Two metal plates on the wearer's back gather an exoskeleton's harness, one between the shoulder blades and one above the belt. Something soft has to tie them together along the spine.

- Each plate ends in a bar 10 mm wide and 1.9 mm thick, behind a slot 41 mm long and 4 mm wide.
- The bars' centres are 175 mm apart, and this distance is not adjusted.
- Colleagues may grab it: it holds 400 N.
- It must lie flat under a jacket and stand sweat.
- The user stocks webbing of 25 and 38 mm.
- 800 a year.

With a fixed distance and a plain pull, one length of webbing with a loop at each end is enough; no slide is needed. The 38 mm width fills the 41 mm slots, leaves 3 mm to thread it, and spreads the load over the bars.

The strap is 1 mm thick and cut about 307 mm long. Of this, 185 mm spans the plates from slot edge to slot edge. The rest goes round the two bars and back onto the strap in laps of 40 mm.

The lower lap has holes for two 4 mm rivets, 25 mm apart and 6.5 mm in from the edges. They sit 21 mm from the slot's edge, where the layers lie together again past the bar. Each loop shares the 400 N between its two legs, so the lap carries 200 N and each rivet 100 N. The upper lap has no holes and is sewn.

The part in CadQuery (millimetres):

```python
"""Spine strap.

It is drawn with x up the spine, from the lower slot's edge, 5 mm below the centre of the lower bar. The two plates are called junctions here.
"""

import math
import cadquery as cq

BELT_WEBBING, WEBBING_T = 38, 1
BAR_W = 5
BAR_T = 2
JUNCTION_BAR = 10
LOWER_JUNCTION_Z, UPPER_JUNCTION_Z = 240, 510  # above the hip axis
SPINE_ARM = (0, 45, 90)  # an arm's end (x, z) and its heading
NECK_ARM = (0, -50, -90)
RIVET_D, RIVET_AT, RIVET_EDGE = 4, 21, 6.5
SPINE_L = UPPER_JUNCTION_Z + NECK_ARM[1] - LOWER_JUNCTION_Z - SPINE_ARM[1] + 2 * BAR_W

LOOP_R = BAR_T / 2 + 0.1  # inside the loop round a bar
BEND_R = 1.5  # inside the two bends that bring the lap back onto the strap
SLOPE = 2 * BAR_T - 1  # the straight between them
LAP = 40


def sin(angle):
    return math.sin(math.radians(angle))


def cos(angle):
    return math.cos(math.radians(angle))


inner = (BEND_R * sin(30), BEND_R * (1 - cos(30)))
outer = ((BEND_R + WEBBING_T) * sin(30), (BEND_R + WEBBING_T) * (1 - cos(30)))

# the lower half, with its loop round the bar and its lap under the strap
half = (
    cq.Workplane("XZ")
    .moveTo(SPINE_L / 2, WEBBING_T)
    .lineTo(0, WEBBING_T)
    .threePointArc((-LOOP_R - WEBBING_T, -LOOP_R), (0, -2 * LOOP_R - WEBBING_T))
    .lineTo(JUNCTION_BAR + 1, -2 * LOOP_R - WEBBING_T)
    .tangentArcPoint(outer)
    .line(SLOPE * cos(30), SLOPE * sin(30))
    .tangentArcPoint(inner)
    .line(LAP, 0)
    .line(0, WEBBING_T)
    .line(-LAP, 0)
    .tangentArcPoint((-outer[0], -outer[1]))
    .line(-SLOPE * cos(30), -SLOPE * sin(30))
    .tangentArcPoint((-inner[0], -inner[1]))
    .lineTo(0, -2 * LOOP_R)
    .threePointArc((-LOOP_R, -LOOP_R), (0, 0))
    .lineTo(SPINE_L / 2, 0)
    .close()
    .extrude(BELT_WEBBING / 2, both=True)
)
strap = half.mirror("YZ", (SPINE_L / 2, 0, 0), union=True)

# the rivets go through the strap and its lower lap
rivets = (
    cq.Workplane("XY")
    .pushPoints([(RIVET_AT, way * (BELT_WEBBING / 2 - RIVET_EDGE)) for way in (-1, 1)])
    .circle(RIVET_D / 2)
    .extrude(5, both=True)
)

result = strap.cut(rivets)
```
